Needed: 150 a year of the hollow link between the elbow and the wrist of a robot arm. At each end it slides over a collar with a spigot 70.8 mm in diameter and 20 mm long, up to a shoulder 75.6 mm across; the two shoulders stand 243.6 mm apart. A 3 mm pin stands out of each spigot, its centre 2.5 mm from the shoulder, and ends 37.4 mm from the axis. Both pins must lie on one line, because they set the wrist's angle to the elbow. The link bears 50 Nm of bending and 28 Nm of twist, and a thin cable runs through it. It is in plain view and gets touched and wiped.

The joint to the collars decides the ends, and low weight far out on the arm decides the rest. Drawn 6061-T6 tube of 75 x 2.5 mm is close to shape already. I only bore both ends to 71 mm for 21 mm, which makes the seats round and leaves a 0.1 mm gap for adhesive.

Twist puts 28 / 0.0355 = 790 N round the seat. Spread over 71 x π x 20 mm of bond, that is under 0.2 MPa. Bending gives less than 7 MPa in the 2 mm wall at the notch, so strength is no issue.

Each end has a notch 3.04 mm wide that slips over the pin. Both are cut on the same side, so they carry the angle from one collar to the other. Each is 0.5 mm deeper than the pin needs, so the tube seats on the shoulders and not on the pins. The outside is polished.

The part in CadQuery (millimetres):

```python
"""Forearm tube."""

import cadquery as cq

FOREARM = 392.25
WRIST_LENGTH = 94.65
SMALL_PORT = WRIST_LENGTH - 53
FORE_R = 37.5
FORE_WALL = 2.5
FORE_FLARE = 22
FORE_LAP = 20
WRIST_FLARE = 24
TUBE_SKIM = 0.5
KEY_D = 3
KEY_Z = 2.5
KEY_NOTCH = (2 * KEY_Z + 1, KEY_D + 0.04)
ELBOW_PORT = 61
FORE_TUBE = FOREARM - ELBOW_PORT - FORE_FLARE - SMALL_PORT - WRIST_FLARE

length = FORE_TUBE

bore = FORE_R - FORE_WALL
seat = bore + TUBE_SKIM
lap = FORE_LAP + 1

piece = (
    cq.Workplane("XZ")
    .polyline([(seat, 0), (FORE_R, 0), (FORE_R, length), (seat, length), (seat, length - lap), (bore, length - lap), (bore, lap), (seat, lap)])
    .close()
    .revolve(360, (0, 0, 0), (0, 1, 0))
)

notches = (
    cq.Workplane("YZ")
    .pushPoints([(0, 0), (0, length)])
    .slot2D(sum(KEY_NOTCH), KEY_NOTCH[1], 90)
    .extrude(-(FORE_R + 1))
)

result = piece.cut(notches)
```
